- Job: fix a scale's needle to its arbor. It must not slip at 0.25 N m, the jerk when a load is snatched off the pan, and a puller must be able to remove it undamaged.
- Datum: the dial's face on the arbor's axis.
- Arbor: brass, tapering 1:10 towards its front end, where it is 2.51 mm across. That end stands 3.4 mm above the dial.
- Needle: 0.5 mm aluminium with a 4 mm hole. It sweeps over two screw heads 2.4 mm high and must clear them.
- Lens: 11.5 mm above the dial.
- Dry, behind the lens.
- Make 50,000 a year.

A self-holding taper needs no screw or key and still comes off, so I bore the hub 1:10, from 2.8 mm down to 2.5 mm over 3 mm of length. On the 2.51 mm arbor end it is 0.01 mm tight.

With a 6 mm outside and brass on brass, that gives about 150 MPa of pressure. At a friction of 0.1 it holds 0.1 × 150 × π × 2.65² × 3/2 = 500 N mm, twice the jerk.

The body is 3 mm high and its front is level with the arbor's end. The needle therefore lies 3.4 mm above the dial and clears the screw heads by 1 mm. A 4 mm neck passes through the needle and is staked over it into a 5 mm head, 0.5 mm high. The hub is turned from C260 brass.

The model, in CadQuery:

```python
"""Needle hub. Origin on its rear end, 0.4 mm above the dial's face; Z points to the lens."""

import cadquery as cq

NEEDLE_T = 0.5
HUB_D = 6
HUB_H = 3
HUB_NECK = 4
HUB_BORE = 2.5
HUB_HEAD_D = 5
HUB_HEAD_H = 0.5
HUB_TAPER = 0.1  # 1:10, self-holding

taper_bore = (
    cq.Workplane("XZ")
    .polyline([
        (0, 0),
        ((HUB_BORE + HUB_TAPER * HUB_H) / 2, 0),
        (HUB_BORE / 2, HUB_H),
        (0, HUB_H),
    ])
    .close()
    .revolve(360, (0, 0), (0, 1))
)

# Its neck is staked over the needle
hub = (
    cq.Workplane("XY")
    .circle(HUB_D / 2)
    .extrude(HUB_H)
    .faces(">Z")
    .workplane()
    .circle(HUB_NECK / 2)
    .extrude(NEEDLE_T)
    .faces(">Z")
    .workplane()
    .circle(HUB_HEAD_D / 2)
    .extrude(HUB_HEAD_H)
    .faces(">Z")
    .workplane()
    .hole(HUB_BORE)
    .cut(taper_bore)
)

result = hub
```
